Seventy of these a year tie the top of a portal leg to the cap plate that lies on it. Take the leg's outer edge and the cap's top as datum: the leg is 220 mm wide, the cap is 25 mm thick, and the cap runs on inward past the leg to carry a crossbeam, whose end stands 440 mm from the datum edge. The leg's flange tips and the cap's long edge lie in one vertical plane, and the part goes on the outside of that plane. The beam's end presses down with up to 5 kN, 220 mm beyond the leg, and two such parts, one on each face, help to carry it. The machine stands in an indoor steel store.

The cap alone is a flat plate over the 220 mm between the leg and the beam's end, so it needs depth at that place. A flat plate lapped over both leg and cap gives it, and needs only fillet welds.

It is laser-cut from 10 mm S235, 440 long, so it runs from the leg's outer edge to the beam's end. It is 92 high. If the two plates carried the load alone, each would take 0.55 kN m on 14.1 cm³, or 39 MPa.

The top edge stops 3 mm below the cap's top, which leaves a ledge for the weld. Below the cap, 70 mm of plate laps the leg's flanges. The lower inner corner is cut off by 15 mm.

CAD program (FreeCAD, mm):

```python
"""Face plate. x runs outward from the machine's middle, with the leg's outer edge at 1750; y runs up from the floor, with the cap's top at 1710."""

import FreeCAD as App
import Part
from FreeCAD import Vector

LIGHT = 10
CHANNEL_W = 220
LEG_X = 1640
LEG_OUT = LEG_X + CHANNEL_W / 2
BEAM_Z = 1710
FACE_PLATE_X, FACE_PLATE_Z = 1310, 1615


def flat(corners, t):
    """A plate of this outline, about z = 0."""
    points = [Vector(x, y, -t / 2) for x, y in corners]
    outline = Part.makePolygon(points + points[:1])
    return Part.Face(outline).extrude(Vector(0, 0, t))


FACE_PLATE = [(FACE_PLATE_X, 1630), (FACE_PLATE_X + 15, FACE_PLATE_Z), (LEG_OUT, FACE_PLATE_Z), (LEG_OUT, BEAM_Z - 3), (FACE_PLATE_X, BEAM_Z - 3)]

result = flat(FACE_PLATE, LIGHT)
Part.show(result)
```
